This shaft carries one steering fin of an underwater vehicle and turns it by ±25°. It runs in seawater. Build quantity is 16 a year.

All distances are from the hull's axis, outwards along the shaft. A yoke inside the tail has a 12 mm bore from 79.5 to 137.2 mm, with 5.5 mm holes from its front at 87 and 99 mm. Two plain plastic bushes of 16 mm bore lie at 137.5 to 149.5 and 170 to 182 mm. The fin's root is at 182.8 mm; its 16 mm socket is 61 mm deep, and 4 mm holes cross the fin's thickness 30 and 50 mm above the root.

The design load: somebody pushes the fin sideways with 200 N, 339 mm from the hull's axis and 72.5 mm behind the shaft. The fin must come off without opening the tail.

Drawn bar of 15.875 mm runs in a 16 mm bush as bought, so only the ends need turning. I choose 316 stainless for the sea.

The shaft is 162.8 mm long. Its inner 57.7 mm is turned to 11.97 mm for the yoke. Two M5 threads cross it there, 7 and 19 mm from the end, for screws from the front. At the outer end two 4 mm holes take spring pins through the fin; driving these out frees the fin from outside.

The push bends the shaft at the outer bush with 200 × 157 = 31,400 N·mm, or 80 MPa. At the first pin hole the moment is 25,200 N·mm if the fin takes no share, and the drilled section's modulus is 225 mm³: 112 MPa of bending at most.

The same push twists with 14.5 N·m. At the M5 holes the torsion modulus is about 217 mm³, which gives 67 MPa.

CAD program (CadQuery, mm):

```python
"""Fin stock. Z runs outwards from its inner end, which lies 80 mm from the hull's axis; X points aft."""

import cadquery as cq

DISC_SEAT_R = 168.5
DISC_TOP_R = 181
HOUSING_BOSS = 30
STOCK_D, SPINDLE_D = 15.875, 12  # the stock is drawn bar; its inner end is a turned spindle
SPINDLE_R = SPINDLE_D / 2 - 0.015
BUSH_FLANGE, END_PLAY, ROOT_GAP = 1, 0.3, 0.8
SPRING_PIN_D = 4
FIN_ROOT_R = DISC_TOP_R + BUSH_FLANGE + ROOT_GAP
FIN_SOCKET = 60  # length of the stock inside the fin
FIN_PINS = (30, 50)
STOCK_INNER_R, STOCK_SCREWS = 80, (87, 99)
STOCK_SCREW_D = 5
STOCK_LENGTH = FIN_ROOT_R + FIN_SOCKET - STOCK_INNER_R
YOKE_END = DISC_SEAT_R - HOUSING_BOSS - BUSH_FLANGE - END_PLAY
STOCK_SPINDLE = YOKE_END + 0.5 - STOCK_INNER_R
FIN_STOCK_SECTION = [
    (0, 0), (SPINDLE_R - 1, 0), (SPINDLE_R, 1), (SPINDLE_R, STOCK_SPINDLE), (STOCK_D / 2 - 1, STOCK_SPINDLE), (STOCK_D / 2, STOCK_SPINDLE + 1),
    (STOCK_D / 2, STOCK_LENGTH - 1), (STOCK_D / 2 - 1, STOCK_LENGTH), (0, STOCK_LENGTH),
]


def make_fin_stock():
    stock = cq.Workplane("XZ").polyline(FIN_STOCK_SECTION).close().revolve(360, (0, 0, 0), (0, 1, 0))
    screw_holes = (
        cq.Workplane("YZ")
        .pushPoints([(0, r - STOCK_INNER_R) for r in STOCK_SCREWS])
        .circle(STOCK_SCREW_D / 2)
        .extrude(SPINDLE_D, both=True)
    )
    pin_holes = (
        cq.Workplane("XZ")
        .pushPoints([(0, FIN_ROOT_R + z - STOCK_INNER_R) for z in FIN_PINS])
        .circle(SPRING_PIN_D / 2)
        .extrude(STOCK_D, both=True)
    )
    return stock.cut(screw_holes).cut(pin_holes)


result = make_fin_stock()
```
